An industrial arm has six joint brakes. Each can be released by its own push button, on a board behind a steel cover. This part is the face that the user sees and touches.

- The six buttons stand in one upright row, 17 mm apart. The datum is the middle of the row.
- They are pressed through a flat rubber seal, 1.2 mm thick and 146 × 60 mm with round ends. It covers a slot of 102 × 16 mm in the steel cover.
- The part must press the seal down all round the slot.
- Two M4 nuts sit in the cover, 60 mm above and below the datum.
- A fingertip must reach each button alone. Someone leaning on the panel must not release a joint.
- Oil mist and weld dust.
- 100 a year; no mould may be made for it.

With no mould allowed, the panel is printed in PA12 powder, which also gives it the raised rim in one piece.

Its outline is that of the seal, 146 × 60 mm, so the 3 mm floor covers the rubber all round the slot. But it presses the rubber only near the two screws, which stand 120 mm apart. Between them a spread load of about 14 N bows the panel up by 0.2 mm (PA12 at 1,700 MPa, 900 mm⁴ through a hole), while to squeeze the rubber by as much takes over 1,000 N. So the panel alone does not seal the long sides of the slot. The seal is therefore glued to the degreased steel cover over its whole face outside the slot, with an oil-proof contact adhesive, before the panel is screwed on. A worn seal must be peeled off and a new one glued. The panel still does not press the long sides, as the brief asks; the lead engineer must agree that the glue holds them down instead. Six 14 mm holes show the buttons. At a pitch of 17 mm they leave webs of 3 mm, which separate one fingertip from the next. Six like holes alone would not tell which joint each button frees, and the wrong one can let the arm fall on someone. So each hole has the number of its joint on its right, 8 mm high and raised 1 mm from the floor, from 1 at the top to 6 at the bottom. The board's designer is asked to wire the buttons in this order. The screws would also take the panel upside down, with every number at the wrong button, so it is fitted with the 1 at the top.

A rim 6 mm wide stands 5 mm above the floor. A hand or a sleeve that leans on the panel rests on the rim and not on the buttons. The rim also shelters the two M4 screw heads, which are 4 mm high and so end 1 mm below it. The screws pass 4.5 mm holes at ±60 mm. The rim's top edges are rounded by 2 mm for the hand.

CAD program (build123d, mm):

```python
"""Button panel."""

from build123d import *

CLEAR = {3: 3.4, 4: 4.5, 5: 5.5, 6: 6.6, 8: 9, 10: 11, 12: 13.5, 16: 17.5, 20: 22}  # ISO 273, medium
BUTTONS = [(0, 17 * (2.5 - k)) for k in range(6)]
PANEL_HOLES, PANEL_THICK = [(0, 60), (0, -60)], 3
NUMBER_BESIDE, NUMBER_FONT, NUMBER_RAISED = 15.5, 11, 1  # the joints' numbers, 1 at the top; digits of an 11 mm font are 8 mm high

with BuildPart() as p:
    with BuildSketch():
        SlotOverall(146, 60, rotation=90)
    extrude(amount=8)
    with BuildSketch(Plane.XY.offset(PANEL_THICK)):
        SlotOverall(134, 48, rotation=90)
    extrude(amount=8, mode=Mode.SUBTRACT)
    fillet(p.edges().group_by(Axis.Z)[-1], 2)
    with Locations(BUTTONS):
        Hole(7)
    with Locations(PANEL_HOLES):
        Hole(CLEAR[4] / 2)
    with BuildSketch(Plane.XY.offset(PANEL_THICK)):
        for joint, (x, y) in enumerate(BUTTONS, 1):
            with Locations((x + NUMBER_BESIDE, y)):
                Text(str(joint), NUMBER_FONT, font_style=FontStyle.BOLD)
    extrude(amount=NUMBER_RAISED)

result = p.part
```
